Each end of an air cylinder's piston needs a soft stop. The two are alike, so we want 100,000 a year.

Taking the floor of its pocket as zero: the pocket is 22 mm across and 1.3 mm deep, and widens to 23.4 mm over the 0.9 mm next to the floor. A 12 mm rod passes through the middle at one end; at the other a 10 mm rivet head stands 0.4 mm above the floor. The stroke ends when a flat aluminium cover is 2.1 mm from the floor.

It stops up to 0.15 J while 9 bar still pushes with 724 N, and the metal faces must not meet. When the air reverses, pressure has to get under the seated face at once. The air is filtered, the bore is greased, and it works from -5 to 70 °C. It must go in by hand without adhesive.

Nitrile stands the grease and the temperatures. I make it hard, 90 Shore A, because there is only 0.8 mm to stop in before metal meets metal. The ring is press moulded.

It is 22 mm outside and 2.1 mm thick, with a 14 mm hole that clears both the rod and the rivet head. A bead at the back, 23.2 mm across and 0.8 mm high, springs into the wide part of the pocket and holds it there.

Four channels, 2 mm wide and 0.5 mm deep, cross the face. Without them a seated bumper could seal off everything inside 22 mm, which is nearly half the piston's area, just when it has to start. With the edges rounded, about 165 mm² of face is left, so the steady 724 N presses with 4.4 MPa. The full 0.15 J stop is still to be tested.

The model, in FreeCAD:

```python
"""Bumper. Hard nitrile, 90 Shore A; its back is z = 0"""

import FreeCAD as App
import Part
from FreeCAD import Vector

EDGE = 0.3  # broken edges and lead-ins
BUMPER_D = 22
BUMPER_HOLE = 14
BUMPER_THICK = 2.1
BEAD_D = 23.2  # at the bumper's back; it springs under the lip of the recess
BEAD_THICK = 0.8
BUMPER_CHANNELS = 4  # they let air past a seated bumper
CHANNEL_WIDTH = 2
CHANNEL_DEPTH = 0.5

bumper = Part.makeCylinder(BUMPER_D / 2, BUMPER_THICK)
bumper = bumper.fuse(Part.makeCylinder(BEAD_D / 2, BEAD_THICK))
bumper = bumper.cut(Part.makeCylinder(BUMPER_HOLE / 2, BUMPER_THICK)).removeSplitter()

top_edges = [e for e in bumper.Edges if e.CenterOfMass.z > BUMPER_THICK - 0.01]
bumper = bumper.makeFillet(EDGE, top_edges)

channel = Part.makeBox(
    BUMPER_D / 2,
    CHANNEL_WIDTH,
    CHANNEL_DEPTH,
    Vector(BUMPER_D / 4, -CHANNEL_WIDTH / 2, BUMPER_THICK - CHANNEL_DEPTH),
)
for i in range(BUMPER_CHANNELS):
    angle = 45 + i * 360 / BUMPER_CHANNELS
    bumper = bumper.cut(channel.rotated(Vector(0, 0, 0), Vector(0, 0, 1), angle))

result = bumper.removeSplitter()
Part.show(result)
```
